- A release hook holds a catapult carriage by this part, then lets it go under full load.
- It lies across the carriage, between two plates whose inner faces are 90 mm apart.
- It turns on a fixed 12 mm hardened axle, on two HK1210 needle bearings (16 mm outside, 10 mm long).
- The hook is 8 mm thick, of hardened steel, and bears at mid-length. Hook and rear stops are set for an outside diameter of 22 mm.
- Load: 1.7 kN from the hook. The part must roll as the hook lifts, so that the pull on the firing line stays low.
- Outdoors, with dust; 40 a year.

The contact with the hook settles the material. On an 8 mm line, 1,700 N presses a 22 mm roller to √(212 × 115,000 / (π × 11)) ≈ 840 MPa. Soft steel would take a dent there, and a dented roller doesn't roll. C45 is turned soft, then hardened, tempered and ground for its bearings.

The roller is 89 mm long, which leaves 0.5 mm at each plate. The bearings go into seats bored from both ends, 15.98 mm across for a light press and 11 mm deep, so each cup sits 0.5 mm inside the end. Far apart like this, they keep the roller from tilting on the axle.

Between the seats the bore is 13 mm, clear of the axle by 0.5 mm all round. Bending is mild: 1,700 × 78 / 4 over a section modulus of 918 mm³ is 36 MPa.

The model, in build123d:

```python
"""Latch roller."""

from build123d import *

PRESS = 0.02
PLATE_Y = 45
LATCH_D = 22
NEEDLE_BEARING_BORE = 12  # shaft diameter, inside the needles
NEEDLE_BEARING_OD = 16  # outside diameter, once pressed in
NEEDLE_BEARING_L = 10  # width


def rod(a, b, d):
    a, b = Vector(a), Vector(b)
    return Solid.make_cylinder(d / 2, (b - a).length, Plane(a, z_dir=b - a))


def boss(x, y, z0, z1, d):
    return rod((x, y, z0), (x, y, z1), d)


def tube(outside, inside, length):
    with BuildPart() as piece:
        with BuildSketch():
            Circle(outside / 2)
            if inside:
                Circle(inside / 2, mode=Mode.SUBTRACT)
        extrude(amount=length)
    return piece.part


LATCH_ROLLER, NEEDLE_SEAT = (LATCH_D, NEEDLE_BEARING_BORE + 1, 2 * PLATE_Y - 1), (NEEDLE_BEARING_OD - PRESS, NEEDLE_BEARING_L + 1)

(d, depth), length = NEEDLE_SEAT, LATCH_ROLLER[2]
with BuildPart() as roller:
    add(tube(*LATCH_ROLLER))
    add([boss(0, 0, z, z + depth, d) for z in (0, length - depth)], mode=Mode.SUBTRACT)

result = roller.part
```
